A cover is wanted for the service openings in the headstock of a balancing machine. There is one opening in each side wall, and both take the same cover. A 5.5 kW motor runs behind them and its heat must get out.

- **Opening:** 348 wide and 246 high, with its centre 239 above the bed's ways.
- **Screws:** six M6 threads in the wall, at 0 and ±190 along it, 139 above and 139 below the opening's centre.
- **Room:** on the rear wall, cable glands reach up to 70 above the ways, so the cover must end above that. The wall is 490 long, with the opening in its middle.
- **Use:** taken off to tension belts and reach bolts. It carries only its own weight.
- **Surroundings:** dry workshop, metal dust settling from above. Fingers must not reach the belts or motor.

We build 40 machines a year, so 80 covers.

The cover must let warm air out while keeping dust and fingers away. I punch it from 1.5 mm DC01 sheet on a turret machine, which also forms the louvres with a standard tool; 80 a year wouldn't pay for a press tool.

- **Outline:** 416 x 314 laps the opening by 34 on every side. The screws sit 18 from the edge, and the lower edge ends 82 above the ways, clear of the glands.
- **Louvres:** ten, in two columns of five, each 70 long and raised by 6. They open downward, so settling dust slides off them.
- **Gap:** each louvre leaves a slit about 4.5 high, too narrow for a finger. Together they give about 10 x 62 x 4.5 = 2800 mm² for air.
- **Pitch:** 22.5 leaves 10.5 of flat sheet between rows. The raised louvres also stiffen the sheet.
- **Holes:** 6.6 for M6. The layout is symmetrical, so one cover fits either wall.

The model, in CadQuery:

```python
"""Side cover. Its origin is the opening's centre, on the wall's outer face; y points up and z away from the wall."""

import cadquery as cq

COVER_T = 1.5
COVER_H = 314
COVER_EDGE = 18
COVER_R = 8
SIDE_COVER_L, SIDE_LOUVRE_PITCH = 416, 228
LOUVRE_L, LOUVRE_W, LOUVRE_H, LOUVRE_PITCH, COVER_LOUVRES = 70, 12, 6, 22.5, 5
CLEAR = {3: 3.4, 4: 4.5, 5: 5.5, 6: 6.6, 8: 9, 10: 11, 12: 13.5, 16: 17.5}


def louvre_form(length):
    ends = (
        cq.Workplane("XZ")
        .polyline([
            (length / 2, 0),
            (length / 2 - LOUVRE_H, LOUVRE_H),
            (-length / 2 + LOUVRE_H, LOUVRE_H),
            (-length / 2, 0),
        ])
        .close()
        .extrude(LOUVRE_W / 2, both=True)
    )
    return (
        cq.Workplane("YZ")
        .polyline([(-LOUVRE_W / 2, 0), (LOUVRE_W / 2, 0), (-LOUVRE_W / 2, LOUVRE_H)])
        .close()
        .extrude(length / 2, both=True)
        .intersect(ends)
    )


def louvres(length, pitch, rows):
    """Two columns of louvres that open toward -y."""
    form = louvre_form(length).val()
    return (
        cq.Workplane("XY")
        .rarray(pitch, LOUVRE_PITCH, 2, rows)
        .eachpoint(lambda loc: form.moved(loc))
    )


length = SIDE_COVER_L
pitch = SIDE_LOUVRE_PITCH

cover = (
    cq.Workplane("XY")
    .box(length, COVER_H, COVER_T, centered=(True, True, False))
    .edges("|Z")
    .fillet(COVER_R)
    .faces(">Z")
    .workplane()
    .rarray(length / 2 - COVER_EDGE, COVER_H - 2 * COVER_EDGE, 3, 2)
    .hole(CLEAR[6])
)

forms = louvres(LOUVRE_L, pitch, COVER_LOUVRES)
result = cover.union(forms.translate((0, 0, COVER_T))).cut(forms)
```
